Twelve a year of a small post that does three jobs on a display insect: it brings in 3.5 kV at up to 0.5 mA, it holds the wing clamp together, and on one insect it may carry the whole weight of 0.06 N.

Take the back of the body as zero and measure toward the belly. The body plate is 2.5 mm thick, with a 1.7 mm hole and a 90° countersink 3.0 mm wide at the back; the post is glued in there and nothing but its outer end may stand above the back, by 4 mm at most. Then come 0.27 mm of wing sheet, a 2.5 mm clamp plate with a 1.8 mm hole, sometimes 0.05 mm of foil, and an M1.6 nut 1 mm high, which pulls with 15 N. Beyond the nut, a clip or sleeve needs at least 4 mm of post.

A foil with a 1.7 mm hole may also lie on the back and must touch the post's metal there.

Current, a thread and a firm stop in the body call for one metal pin with a collar. I turn it from copper bar, which conducts well and is easily strong enough: 15 N on the 1.27 mm² stress area of M1.6 is 12 MPa.

The post is 1.6 mm in diameter, so the thread can be cut straight on it. It reaches 10.8 mm from the body's back, which leaves about 4.5 mm beyond the nut for a clip or sleeve. A 0.25 mm chamfer starts the nut.

The collar is 2.6 mm wide. Its 45° cone seats in the countersink and takes the nut's pull, so the glue doesn't have to. Its flat face lies flush with the back and gives the foil a ring of metal 0.45 mm wide to touch.

On the back, 3.2 mm stands proud, with a 0.5 mm chamfer at its end. The whole pin is 14 mm long.

The model, in CadQuery:

```python
"""Terminal."""

import cadquery as cq

TERMINAL_D, TERMINAL_L, TERMINAL_PROUD, POINT = 1.6, 14, 3.2, 0.5
THREAD_LEAD = 0.25
COLLAR, COLLAR_LAND = 0.5, 0.2
diameter = TERMINAL_D
length = TERMINAL_L - TERMINAL_PROUD
edge = THREAD_LEAD
proud = TERMINAL_PROUD

r = diameter / 2
tip = [(0, -proud), (r - POINT, -proud), (r, POINT - proud), (r, 0)] if proud else [(0, 0)]
pin = (
    cq.Workplane("XZ")
    .polyline([
        *tip,
        (r + COLLAR, 0),
        (r + COLLAR, COLLAR_LAND),
        (r, COLLAR_LAND + COLLAR),
        (r, length - edge),
        (r - edge, length),
        (0, length),
    ])
    .close()
    .revolve(360, (0, 0, 0), (0, 1, 0))
)

result = pin
```
